- Ties the left and right suspension pivots of a small wheeled robot together, across its sheet-metal chassis pan.
- The pan's side walls are 3 mm aluminium, 270 mm apart inside, with a 14 mm hole at each pivot.
- A steel pivot pin enters through each hole with an M12 thread, which reaches from 3 to 23 mm inside the wall. Its collar bears on the wall's outside, and it is tightened to 50 N m.
- The wheels bend each end with up to 30 N m, in opposite senses, and about three times that in jolts.
- Around the pivot's axis: the floor is 37 mm below, a converter 23 mm to one side.
- Dry inside the pan; 100 a year.

Thin walls alone would tilt under the pins, so the bar has to take the bending from one side straight to the other. A round bar of 6061, 25 mm thick and 270 mm long, does this and clears the converter by 10.5 mm. At its tapped ends the section has about 1,450 mm³, so 30 N m gives 21 MPa, and a triple jolt 62 MPa.

The end faces matter as much. A torque of 50 N m pulls an M12 thread with roughly 21 kN, and the bar presses on the wall with the ring between 25 and 14 mm diameter. That is 337 mm², or 62 MPa, which the sheet bears.

I buy bright bar and leave its outside as it comes. The lathe only faces both ends, which sets the length between the walls, and taps them M12 to 27 mm depth, 4 mm more than the pins reach.

The model, in FreeCAD:

```python
"""Cross bar."""

import FreeCAD as App
import Part
from FreeCAD import Vector

SIDES = (1, -1)  # left, right
SHEET = 3
PAN_Y = 138

CROSS_BAR_D, CROSS_BAR_HALF = 25, PAN_Y - SHEET

bar = Part.makeCylinder(CROSS_BAR_D / 2, 2 * CROSS_BAR_HALF, Vector(0, 0, -CROSS_BAR_HALF))
for side in SIDES:
    bar = bar.cut(Part.makeCylinder(12 / 2, 27, Vector(0, 0, side * CROSS_BAR_HALF), Vector(0, 0, -side)))  # M12

result = bar
Part.show(result)
```
